- Gives the hand a soft, non-slip hold on one forged steel handle of a pair of pliers.
- Datum: tool pivot at x = y = 0, mid-thickness z = 0; mm. The grip covers the handle from x = 77.5 to its end at x = 202.
- Handle outline, widest at z = 1: upper side (−14.6, 12.2) to (130, 22.8) to (202, 20.7); lower side (70.5, 8) to (130, 13.2) to (202, 11.2). Bends at x = 130 have radius 400, end corners 4.6. Sides draft 5° both ways.
- Handle thickness: 12 up to x = 120, then thinning evenly to 7.6 at x = 212, blended with radius 500. Edges rounded 1.5.
- Grooves across both broad faces at x = 90, 100, 110: radius 3, 0.4 deep.
- Fingers need the space below y = 5.
- Squeezed with up to 500 N, swung as a hammer, always oily in use.
- The handle is phosphated and still dry when the grip goes on; the tool's head is oiled only afterwards.
- The shop has no dipping line. 20,000 a year.

With no dipping line, the grip is a separate sleeve, moulded in soft TPU, which bears oil and takes glue. Its bore follows the handle but lies 0.2 mm inside it all round, so the sleeve stretches on and stays tight while the glue sets. Six ribs drop into the handle's grooves and resist the pull of a hammer swing.

The wall is 1.5 mm over the broad faces. That softens the edges without filling the hand, and at the mouth it leaves the underside near y = 7, clear of the finger space. Long outer edges are rounded 3.7 mm for the palm, and the outer sides have 1° of draft for the mould.

The closed end carries a small nib with a 2 mm hole. The long core is held there as well as at the mouth, so that it cannot bend aside during filling. The same hole lets the air out when the sleeve is pushed on.

The model, in FreeCAD:

```python
"""Claw grip."""

import math

import FreeCAD as App
import Part
from FreeCAD import Vector

FAR = 50  # construction solids run out to here, past the grip's sides
HALF = 6  # half the thickness of the tool
DRAFT, EDGE = 5, 1.5  # of the forgings
TAPER_FROM, TAPER_TO, END_HALF = 120, 212, 3.8  # the handles thin toward their ends
GROOVES, GROOVE_R, GROOVE_DEPTH = (90, 100, 110), 3, 0.4  # across both faces of a handle, they key its grip
CLAW_PARTING = 1
CLAW_OUTLINE = [
    (-14.6, 12.2, 14), (130, 22.8, 400), (202, 20.7, 4.6), (202, 11.2, 4.6), (130, 13.2, 400),  # cheek and handle
    (70.5, 8, 8), (66, 4.3, 3), (45, 4.3, 100), (12.3, 2.5, 28),  # the lever's underside, from handle to claw
    (-5, -45.6, 8), (-23.5, -46.8, 2.2), (-23.5, -42, 2.2), (-11.6, -39.8, 4)]  # claw
MOUTH, WALL, GRIP_EDGE, GRIP_DRAFT = 77.5, 1.3, 3.7, 1
STRETCH = 0.2  # a sleeve's bore lies so far inside its handle
CLAW_NIB = (204.2, 16)
NIB_D, NIB_BASE_D, NIB_L, NIB_R = 3, 6.4, 2.7, 0.4
VENT_D = 2  # through the nib: the core is held there, and the air leaves as the sleeve goes on


def outline(corners, grown=0):
    """A flat wire with rounded corners, which run clockwise; only an all-rounded one can be grown."""
    points = [Vector(c[0], c[1], 0) for c in corners]
    bends = []
    for i, corner in enumerate(points):
        radius = corners[i][2] if len(corners[i]) == 3 else 0
        before = (corner - points[i - 1]).normalize()
        after = (points[(i + 1) % len(points)] - corner).normalize()
        half_turn = before.getAngle(after) / 2
        length = radius * math.tan(half_turn)
        sagitta = radius * (1 / math.cos(half_turn) - 1)
        out_before = Vector(-before.y, before.x, 0)
        out_after = Vector(-after.y, after.x, 0)
        start = corner - before * length + out_before * grown
        middle = (corner + (after - before).normalize() * sagitta
                  + (out_before + out_after).normalize() * grown)
        end = corner + after * length + out_after * grown
        bends.append((radius, start, middle, end))

    edges = []
    for i, (radius, start, middle, end) in enumerate(bends):
        edges.append(Part.LineSegment(bends[i - 1][3], start).toShape())
        if radius:
            edges.append(Part.Arc(start, middle, end).toShape())
    return Part.Wire(edges)


def handle_side(wall):
    """Corners (x, z) of a handle's thickness: along its top, and back along its underside."""
    upper = [(TAPER_FROM, HALF + wall, 500), (TAPER_TO, END_HALF + wall)]
    return upper + [(x, -z, *radius) for x, z, *radius in reversed(upper)]


def is_wall(face):
    u0, u1, v0, v1 = face.ParameterRange
    return abs(face.normalAt((u0 + u1) / 2, (v0 + v1) / 2).z) < 0.2


def rim(part):
    """The edges between the walls and the broad faces, without those at the mouth."""
    return [
        e for f in part.Faces if is_wall(f) for e in f.Edges
        if e.CenterOfMass.x > MOUTH + 1 and min(abs(v.Z) for v in e.Vertexes) > 2
    ]


def drafted(corners, grown, parting, draft):
    """A thick plate of that outline, which narrows both ways from its parting."""
    height = 1.5 * HALF
    inset = height * math.tan(math.radians(draft))
    sections = [
        outline(corners, grown - inset).translated(Vector(0, 0, parting - height)),
        outline(corners, grown).translated(Vector(0, 0, parting)),
        outline(corners, grown - inset).translated(Vector(0, 0, parting + height)),
    ]
    return Part.makeLoft(sections, True, True)


def grooves(depth):
    z = HALF + GROOVE_R - depth
    return [
        Part.makeCylinder(GROOVE_R, 2 * FAR, Vector(x, -FAR, side * z), Vector(0, 1, 0))
        for x in GROOVES for side in (1, -1)
    ]


def handle(corners, grown, parting, draft):
    """A handle from the grip's mouth to its end, grown all round; its edges are still sharp."""
    side = outline([(MOUTH, -HALF - grown), (MOUTH, HALF + grown), *handle_side(grown)])
    slab = Part.Face(side).extrude(Vector(0, 0, -FAR)).rotated(Vector(0, 0, 0), Vector(1, 0, 0), 90)
    return slab.common(drafted(corners, grown, parting, draft))


def grip_skin(corners, nib):
    """The outside of a grip, with the nib at its end."""
    x, y = nib
    upper = Part.makeBox(2 * TAPER_TO, 2 * FAR, FAR, Vector(-TAPER_TO, -FAR, 0))
    skin = handle(corners, WALL, 0, GRIP_DRAFT).common(upper)
    skin = skin.makeFillet(GRIP_EDGE, rim(skin))
    mouth = min(skin.Faces, key=lambda f: f.CenterOfMass.x)
    skin = skin.makeFillet(WALL / 2, [e for e in mouth.Edges if e.CenterOfMass.z > 1])
    cone = Part.makeCone(
        NIB_BASE_D / 2, NIB_D / 2, NIB_L, Vector(x - NIB_L, y, 0), Vector(1, 0, 0)
    )
    skin = skin.fuse(skin.mirror(Vector(0, 0, 0), Vector(0, 0, 1))).removeSplitter()
    skin = skin.fuse(cone).removeSplitter()
    tip = max(skin.Faces, key=lambda f: f.CenterOfMass.x)
    return skin.makeFillet(NIB_R, tip.Edges)


def grip_bore(corners, parting, nib):
    """The inside of a grip, with ribs for the handle's grooves, and the vent."""
    x, y = nib
    vent = Part.makeCylinder(VENT_D / 2, 4 * NIB_L, Vector(x - 2 * NIB_L, y, 0), Vector(1, 0, 0))
    bore = handle(corners, -STRETCH, parting, DRAFT)
    bore = bore.makeFillet(EDGE, rim(bore))
    return bore.cut(grooves(GROOVE_DEPTH + STRETCH)).fuse(vent)


result = grip_skin(CLAW_OUTLINE, CLAW_NIB).cut(grip_bore(CLAW_OUTLINE, CLAW_PARTING, CLAW_NIB))
result = result.removeSplitter()
Part.show(result)
```
